We need the crank that opens and shuts an animatronic jaw, 12 a year.

It sits on a gear motor that always turns the same way, at up to 30 rpm, with 2 N m rated and 3 N m peak. The motor's shaft has a 10 mm shoulder, then an 8 mm seat with four flats 6.5 mm across, 5.7 mm long, then an M6 stud with a flange nut.

From the crank a rod drives a lever on the jaw. With the jaw's hinge as origin, the motor stands at (−118, −91) mm. The lever's pin is 65 mm from the hinge and must travel from −85.5° to −57.5°. The rod's ball end is 9 mm wide with a 6 mm bore. It stands on a 10 mm spacer and is held by an M6 × 25 screw that enters from the rod's side.

The jaw must reach both ends of its travel in every turn.

The throw follows from the geometry. At its end positions the lever's pin is 125.86 and 157.15 mm from the motor. Half the difference is 15.64 mm. I add 0.52 mm so that play does not cost travel, which gives 16.2 mm.

At 3 N m the pin then sees 3 / 0.0162 = 185 N while the rod stands square to the crank. Toward both ends of the travel the two come into line, and a jammed jaw can load the pin several times as much. The rod pulls 3 + 10 + 4.5 = 17.5 mm above the plate's middle, and beside the eye 11.3 × 6 mm of steel is left. Bending and pull together bring that to 355 MPa at about 1.3 kN, seven times the 185 N. The motor gets there only if the jaw is stopped hard with crank and rod within 8° of line, where the lever's pin has less than 0.2 mm to go. So a flat laser-cut plate of S355 will do, with no boss, but after such a jam it must be checked for a bend.

It is 6 mm thick for two reasons. The screw has 25 − 10 − 9 = 6 mm left for its thread, and the plate uses all of it. The shaft's flats are 5.7 mm long and end 0.3 mm below the crank's face, so the nut clamps the crank and not the shaft.

The eye is an 8.2 mm circle with flats 6.7 mm apart, 0.1 mm clear on each side. The outline is a slot 18 mm wide, which leaves 6 mm of steel round the M6 thread. After cutting it is only tapped and painted. The eye, the thread and the faces that shoulder, nut and spacer press on stay bare, as paint would use up the 0.1 mm and let the nut work loose.

CAD program (FreeCAD, mm):

```python
"""Jaw crank. The origin is on the motor shaft's axis, not at the jaw's hinge; x runs to the rod's screw, and z = 0 is the face on the shaft's shoulder."""

import math
import FreeCAD as App
import Part
from FreeCAD import Vector

JAW_DRAWN = 8
motor = dict(shaft=(10, 8, 6.5, 6), crank=(4.2, 6), pin=(6, 10, 25))
drive = dict(at=(-118, -91), rocker=(65, JAW_DRAWN - 90), range=(-3.5, 24.5))


def four_bar(drive):
    """Crank radius that rocks the joint through its range."""
    length, angle = drive["rocker"]
    pins = [(length * math.cos(math.radians(angle + turn)), length * math.sin(math.radians(angle + turn))) for turn in drive["range"]]
    ends = [math.dist(pin, drive["at"]) for pin in pins]
    return round(abs(ends[0] - ends[1]) / 2 + 0.008 * length, 1)


throw = four_bar(drive)
_, seat_d, flats, _ = motor["shaft"]
thick = motor["crank"][1]

radius = max(2 * seat_d, seat_d + 10) / 2
outline = Part.Wire([
    Part.LineSegment(Vector(0, -radius, 0), Vector(throw, -radius, 0)).toShape(),
    Part.Arc(Vector(throw, -radius, 0), Vector(throw + radius, 0, 0), Vector(throw, radius, 0)).toShape(),
    Part.LineSegment(Vector(throw, radius, 0), Vector(0, radius, 0)).toShape(),
    Part.Arc(Vector(0, radius, 0), Vector(-radius, 0, 0), Vector(0, -radius, 0)).toShape(),
])
plate = Part.Face(outline).extrude(Vector(0, 0, thick))

side = flats + 0.2
eye = Part.makeCylinder(seat_d / 2 + 0.1, thick + 2, Vector(0, 0, -1))
eye = eye.common(Part.makeBox(side, side, thick + 2, Vector(-side / 2, -side / 2, -1)))
pin_hole = Part.makeCylinder(motor["pin"][0] / 2, thick + 2, Vector(throw, 0, -1))

result = plate.cut(eye).cut(pin_hole)
Part.show(result)
```
